This lever joins a robot's head to its tilt drive, 20 a year. The drive's output is a 36 mm disc with four M4 threads on a 26 mm circle; it gives 28 N m at its peak. On the same axis, 17 to 22 mm beyond the output's face, a ball bearing of 8 × 16 × 5 supports the other side, in a plate that begins at 16 mm. The head offers a flat crossbar, 40 mm high, square to the line from the tilt axis and 109.6 mm away from it. The bar has two 5.5 mm holes, 10 mm above and below that line and 4.5 mm beyond the output's face. Indoors, with slow nodding movements.

The torque bends the lever in its own plane, so I lay a 40 × 12 mm flat bar on edge to it. Its section modulus is 12 × 40² / 6 = 3,200 mm³, and 28 N m gives 9 MPa. Aluminium 6061 is ample and keeps the head light.

A recess 36 mm across and 1.5 deep centres the lever on the output. Four countersunk M4 screws hold it from the far side, where their heads stay clear of the bearing's plate. A reamed hole of 7.98 mm on the axis takes a pressed 8 mm pin for the bearing. The other end is cut square and has two M5 threads, 14 mm deep, for the crossbar. If the whole 28 N m arrived there, the upper screw would pull with about 840 N. The pivot end is rounded to 20 mm radius.

The model, in build123d:

```python
"""Head arm. The tilt axis is z; -x points at the head.

z = 0 is the side toward the drive; the output's face lies in the recess, at z = 1.5."""

import math
from build123d import *

PITCH = {2.5: 0.45, 3: 0.5, 4: 0.7, 5: 0.8, 6: 1, 8: 1.25, 10: 1.5, 16: 2}
CLEARANCE = {2.5: 2.9, 3: 3.4, 4: 4.5, 5: 5.5, 6: 6.6, 8: 9, 10: 11, 16: 17.5}
SUNK_HEAD = 2.24  # times the thread, ISO 10642
LEAD_IN = 0.5
PRESS = 0.02  # comes off the hole for a pressed pin
PILOT_DEPTH = 1.5  # recess over the drive's output
NECK_OUT = 36
NECK_OUT_PCD = 26
TILT_AT = (115, 1745)
HEAD_TILT = 20
PIVOT_BEARING = (8, 16, 5)
FACE_AT = (-57, 1611)
CHIN, NAPE_ANGLE = 25, 51  # the rear edge rises from the chin at this angle
BRIDGE, BRIDGE_DEPTH, HEAD_ARM_THICK = (40, 12), 10, 12
CUT = Mode.SUBTRACT
UP, DOWN = (Align.CENTER, Align.CENTER, Align.MIN), (Align.CENTER, Align.CENTER, Align.MAX)
ORIGIN = ((0, 0),)


def on_x(x, way=1):
    """The plane at x with the coordinates (y, z); turned round, (-y, z)."""
    return Plane((x, 0, 0), (0, way, 0), (way, 0, 0))


def on_z(z, way=1):
    """The plane at z with the coordinates (x, y); turned round, (x, -y)."""
    return Plane((0, 0, z), (1, 0, 0), (0, 0, way))


def polar(r, angle):
    return r * math.cos(math.radians(angle)), r * math.sin(math.radians(angle))


def circle_of(pcd, count, start=0):
    return [polar(pcd / 2, start + 360 * k / count) for k in range(count)]


def rounded(u0, u1, v0, v1, r=0):
    return [(u0, v0, r), (u1, v0, r), (u1, v1, r), (u0, v1, r)]


def outline(plane, corners):
    """A polygon; a corner (u, v, r) is rounded."""
    with BuildSketch(plane) as sketch:
        Polygon(*[tuple(c[:2]) for c in corners], align=None)
        for u, v, r in [c for c in corners if len(c) == 3 and c[2]]:
            fillet(sketch.vertices().sort_by_distance((u, v, 0))[0], r)
    return sketch.sketch


def prism(plane, corners, depth, mode=Mode.ADD):
    extrude(outline(plane, corners), abs(depth), dir=plane.z_dir * math.copysign(1, depth), mode=mode)


def block(x, y, z, r=0, mode=Mode.ADD):
    prism(on_z(z[0]), rounded(*x, *y, r), z[1] - z[0], mode)


def disc(plane, d, height, points=ORIGIN, mode=Mode.ADD):
    with Locations(*[plane.location * Pos(*p) for p in points]):
        Cylinder(d / 2, abs(height), align=UP if height > 0 else DOWN, mode=mode)


def turned(profile, plane=Plane.XY, mode=Mode.ADD):
    """Revolves (diameter, height) points about the plane's normal."""
    section = Plane(plane.origin, plane.x_dir, -plane.y_dir)
    revolve(outline(section, [(d / 2, *rest) for d, *rest in profile]), Axis(plane.origin, plane.z_dir), mode=mode)


def bored(plane, steps, mode=CUT):
    """A stepped bore of (diameter, depth) into the plane, with a lead-in."""
    profile, above = [(0, 0), (steps[0][0] + 2 * LEAD_IN, 0)], LEAD_IN
    for d, depth in steps:
        profile += [(d, -above), (d, -depth)]
        above = depth
    turned([*profile, (0, -above)], plane, mode)


def holes(plane, points, d, depth):
    disc(plane, d, -depth, points, CUT)


def tapped(plane, points, m, depth):
    """Blind threads; the tap drill runs three pitches deeper."""
    holes(plane, points, m, depth)
    holes(plane, points, round(m - PITCH[m], 2), depth + 3 * PITCH[m])


def countersunk(plane, points, m, depth):
    holes(plane, points, CLEARANCE[m], depth)
    with Locations(*[plane.location * Pos(*p) for p in points]):
        Cone(CLEARANCE[m] / 2, SUNK_HEAD * m / 2, (SUNK_HEAD * m - CLEARANCE[m]) / 2, align=DOWN, mode=CUT)


HEAD = Pos(0, *FACE_AT) * Rot(HEAD_TILT, 0, 0)
NAPE_FRAME = Pos(0, CHIN, 0) * Rot(NAPE_ANGLE - 180, 0, 0) * Rot(0, 0, 180)  # y up the head's rear edge, z behind it
PIVOT = (NAPE_FRAME.inverse() * HEAD.inverse() * Pos(0, *TILT_AT)).position  # the tilt axis, seen from the rear edge

reach, half = PIVOT.Z + BRIDGE_DEPTH, BRIDGE[0] / 2
with BuildPart() as arm:
    block((-reach, 0), (-half, half), (0, HEAD_ARM_THICK))
    disc(Plane.XY, 2 * half, HEAD_ARM_THICK)
    bored(on_z(0, -1), [(NECK_OUT, PILOT_DEPTH)])
    holes(on_z(HEAD_ARM_THICK), ORIGIN, PIVOT_BEARING[0] - PRESS, HEAD_ARM_THICK)
    countersunk(on_z(HEAD_ARM_THICK), circle_of(NECK_OUT_PCD, 4, 45), 4, HEAD_ARM_THICK)
    tapped(on_x(-reach, -1), [(way * half / 2, HEAD_ARM_THICK / 2) for way in (1, -1)], 5, 14)

result = arm.part
```
